This plate closes the front of a 0.39 W solenoid's magnetic circuit: it takes flux from the yoke's two legs into the moving armature. Datum: the coil's axis, with x = 0 on the pilot body's face.

- Armature: 4.5 mm diameter, passes through and moves 0.2 mm without touching.
- Yoke: two tabs, 1 mm (y) × 2.6 mm (z), at y = ±6.8, spread at x = 0 after passing through.
- Bobbin: front face at x = 1, with a centring recess 5.95 mm across and 1.5 mm deep.
- Pilot body: 1.58 mm press-in pegs at y, z = (−6.5, 4.4) and (6.5, −4.4).
- M2 screws at (−6.5, −4.4) and (6.5, 4.4).
- An O-ring, 7.2 × 1 mm, seals 7 bar on each face.
- Room: 13.25 mm in z; y from −13.8 to 9.4.
- Indoor air, −10 to 50 °C; 200,000 a year.

With so little coil power, the air gap round the armature must cost as little as possible. The hole is 4.85 mm, a gap of 0.175 mm all round. A collar drawn 1.3 mm out of the 1 mm sheet makes the hole 2.3 mm long. The flux then crosses π × 4.85 × 2.3 = 35 mm², where a plain hole would give 15 mm². The collar, 5.85 mm outside, also centres the bobbin.

Low-carbon steel DC01 carries flux well and draws easily; plating keeps rust off. It is stamped in the order holes, collar, outline.

The yoke's slots are 1.2 × 2.7 mm, loose enough for the tabs to enter and narrow enough for them to be spread behind. They begin 6.2 mm from the axis, outside the O-rings' track. Two 1.5 mm holes grip the pegs, and two of 2.3 mm clear the screws. The plate measures 18 × 13.2 mm.

The model, in build123d:

```python
"""Pole plate."""

from build123d import *

COIL_Y = -8.5
M2_CLEAR = 2.3
PILOT_SCREWS = [(COIL_Y - 6.5, -4.4), (COIL_Y + 6.5, 4.4)]
PEGS, PEG_HOLE = [(y, -z) for y, z in PILOT_SCREWS], 1.5
SHEET = 1
YOKE_IN = 6.3
TAB_W = 2.6
COLLAR_H = 1.3
ARMATURE_D = 4.5
X = Vector(1, 0, 0)


def rod(start, way, d, length):
    return Solid.make_cylinder(d / 2, length, Plane(start, z_dir=way))


POLE_SIZE, POLE_HOLE, POLE_SLOT = (18, 13.2), ARMATURE_D + 0.35, (SHEET + 0.2, TAB_W + 0.1)

with BuildPart() as part:
    with BuildSketch(Plane.YZ):
        RectangleRounded(*POLE_SIZE, 1)
        with GridLocations(2 * YOKE_IN + SHEET, 0, 2, 1):
            Rectangle(*POLE_SLOT, mode=Mode.SUBTRACT)
        with Locations(*[(y - COIL_Y, z) for y, z in PILOT_SCREWS]):
            Circle(M2_CLEAR / 2, mode=Mode.SUBTRACT)
        with Locations(*[(y - COIL_Y, z) for y, z in PEGS]):
            Circle(PEG_HOLE / 2, mode=Mode.SUBTRACT)
    extrude(amount=SHEET)
    add(rod((SHEET, 0, 0), X, POLE_HOLE + SHEET, COLLAR_H))  # leads the flux to the armature and centres the bobbin
    add(rod((0, 0, 0), X, POLE_HOLE, SHEET + COLLAR_H), mode=Mode.SUBTRACT)

result = part.part
```
